In a pallet cart, a gearmotor's 10 mm mounting plate slides along a steel wall to tension a chain, and two of these lugs on the wall each hold an M8 screw with a lock nut that pushes on the plate's edge. The plate lies flat on the wall, so its edge spans 0 to 10 mm from the wall's face; along the wall there are 27 mm between that edge and the next opening, and each screw bears up to 3 kN. We need 1,200 a year, for indoor use.

A screw that pushes 3 kN close to a wall needs only a small block, so I cut an 18 x 18 mm piece from 10 mm S355, which welds straight to the wall, and tap it M8 right through.

The thread's axis is 8 mm from the wall. An M8 nut is 15 mm across its corners, so it turns with 0.5 mm to spare, and the screw's flat point still bears on the plate's edge from about 5 to 10 mm out. That leaves no room for a weld bead under the nut, which sits on the side away from the plate: weld the lug along the side that faces the plate and along its two 10 mm edges, and leave the nut's side bare. A bead with a 3 mm throat reaches 4.2 mm up the lug, and the thread starts 4 mm from the wall, so run the M8 tap through once more after welding. The load bends the lug at the wall with 3 kN x 8 mm = 24 N m. Over a section 18 mm wide and 10 deep that is 80 MPa. The 38 mm of weld on three sides, with a 3 mm throat, sees about 150 MPa at most, where some 240 are allowed. The two free corners are rounded to 4 mm.

The model, in CadQuery:

```python
"""Jack lug."""

import cadquery as cq

PLATE = 10
JACK_OUT = 8
JACK_LUG = 18

result = (
    cq.Workplane("XY")
    .box(JACK_LUG, JACK_LUG, PLATE, centered=(True, True, False))
    .translate((-JACK_LUG / 2, 0, 0))
    .edges("|Z and <X")
    .fillet(4)
    .cut(cq.Workplane("XY").center(-JACK_OUT, 0).circle(8 / 2).extrude(PLATE))
)
```
